On top of a hoist mast, two chain sprockets turn on a level shaft 57 mm above a steel deck, and they need a cover against dust and stray hands. Take the point on the deck below the shaft, midway between the two sprockets, as datum. The chains sweep a radius of 72 mm about the shaft and reach 71 mm to each side along it. They drop through a deck window 156 mm along the shaft and 160 mm across it. Bearing housings begin 85 mm out along the shaft at their feet, and 96 mm out above them. The feet are 21 mm high; the housings rise to 114 mm above the deck and are 114 mm wide at the shaft's height. From 73 mm out, a turning hub of 68 mm diameter runs to them. The deck has four M6 threads, at ±55 mm along the shaft and ±114 mm across it. The cover must come off upward for greasing. We make 60 machines a year.

The cover is one strip of 2 mm DC01, folded to an arch. Up to 24 mm above the deck it is 160 mm long along the shaft. That spans the 156 mm window with 2 mm to spare at each end and the chains with 9 mm, and leaves 5 mm to the feet of the bearing housings. Open ends would let a hand in: the housings cover only part of them, 45 mm would stay open above each housing and 40 mm on each side of it, and the chain runs 9 mm inside. So from 24 mm above the deck upward, 3 mm clear of the feet, the strip is 186 mm long along the shaft, and each end is closed there with a welded 2 mm plate, slotted 74 mm wide from below up to 94 mm above the deck to pass over the hub. That leaves 3 mm to the housings, which still doesn't seal out fine dust. Below the plates a slit stays open at the corners of the bearing feet, up to 8 mm wide where these are rounded. The chain is 26 mm away from it, and ISO 13857 asks for 20 mm.

Across the shaft the inside is 194 mm wide, 25 mm clear of the chain on each side. The roof is 159 mm above the deck inside, 30 mm clear. Sloped shoulders follow the chain's round path.

Feet turn outward, with four 6.6 mm holes, so all screws are reached from above and the hood lifts straight off. It has six bends and is folded from the feet inward; the end plates are welded in last.

CAD program (build123d, mm):

```python
"""Chain hood. x runs across the shaft, y up from the deck and z along the shaft from one end of the hood's feet; the brief's datum is at (0, 0, 80)."""

from build123d import *

X, Y, Z = Vector(1, 0, 0), Vector(0, 1, 0), Vector(0, 0, 1)
SIDES = (-1, 1)
DOWN = (Align.CENTER, Align.CENTER, Align.MAX)
CLEAR = {3: 3.4, 4: 4.5, 6: 6.6, 8: 9, 10: 11, 12: 13.5, 14: 16, 16: 18, 20: 22, 24: 26}
SHEET_T = 2
HOOD_W, HOOD_HALF, HOOD_H, HOOD_FOOT, HOOD_HOLES = 160, 98, 160, 30, (110, 228)
HOOD_REACH, HOOD_SILL, HUB_SLOT = 13, 24, (74, 94)  # from the sill up, each end reaches over a bearing's foot; the slot's width and top


def at(x=0, y=0, z=0, up=Z, across=None):
    """A place whose z is `up` and whose x is `across`."""
    return Plane((x, y, z), x_dir=(Y if abs(up.X) == 1 else X) if across is None else across, z_dir=up).location


def grid(dx, dy, x=0, y=0):
    return [(x + a * dx / 2, y + b * dy / 2) for a in SIDES for b in SIDES]


def outline(*corners, plane=Plane.XY):
    with BuildSketch(plane) as sketch:
        with BuildLine():
            Polyline(*corners, close=True)
        make_face()
    return sketch.sketch


def bend_radius(t):
    return 1.5 * t


def folded(path, t):
    """Section of a sheet folded along the corners of its middle line."""
    points = [Vector(*p) for p in path]
    ways = [(b - a).normalized() for a, b in zip(points, points[1:])]
    normals = [Z.cross(w) for w in ways]
    mitres = [normals[0], *((a + b) / (1 + a.dot(b)) for a, b in zip(normals, normals[1:])), normals[-1]]
    left, right = ([p + m * s * t / 2 for p, m in zip(points, mitres)] for s in (1, -1))
    with BuildSketch() as section:
        add(outline(*left, *right[::-1]))
        for k, (a, b) in enumerate(zip(ways, ways[1:]), 1):
            inner, outer = (left, right) if a.cross(b).Z > 0 else (right, left)
            fillet(section.vertices().sort_by_distance(inner[k])[0], bend_radius(t))
            fillet(section.vertices().sort_by_distance(outer[k])[0], bend_radius(t) + t)
    return section.sketch


def holes(d, depth, places):
    with Locations(*places):
        Cylinder(d / 2, depth, align=DOWN, mode=Mode.SUBTRACT)


HOOD_PATH = [(s * y, z) for s, way in ((-1, 1), (1, -1)) for y, z in ((HOOD_HALF + HOOD_FOOT, SHEET_T / 2), (HOOD_HALF, SHEET_T / 2), (HOOD_HALF, HOOD_H - 45), (HOOD_HALF - 45, HOOD_H))[::way]]
END_PLATE = [(-HOOD_HALF, HOOD_SILL), (-HUB_SLOT[0] / 2, HOOD_SILL), (-HUB_SLOT[0] / 2, HUB_SLOT[1]), (HUB_SLOT[0] / 2, HUB_SLOT[1]), (HUB_SLOT[0] / 2, HOOD_SILL), (HOOD_HALF, HOOD_SILL), *HOOD_PATH[5:1:-1]]

with BuildPart() as hood:
    extrude(folded(HOOD_PATH, SHEET_T).moved(at(0, 0, -HOOD_REACH)), HOOD_W + 2 * HOOD_REACH)
    with Locations((0, 0, -HOOD_REACH), (0, 0, HOOD_W + HOOD_REACH)):
        Box(3 * HOOD_HALF, 2 * HOOD_SILL, 2 * HOOD_REACH, mode=Mode.SUBTRACT)  # room for the bearings' feet
    for z in (-HOOD_REACH, HOOD_W + HOOD_REACH - SHEET_T):
        extrude(outline(*END_PLATE, plane=Plane.XY.offset(z)), SHEET_T)  # welded in, against stray hands
    holes(CLEAR[6], SHEET_T, [at(y, 0, HOOD_W / 2 + x, -Y) for x, y in grid(*HOOD_HOLES)])

result = hood.part
```
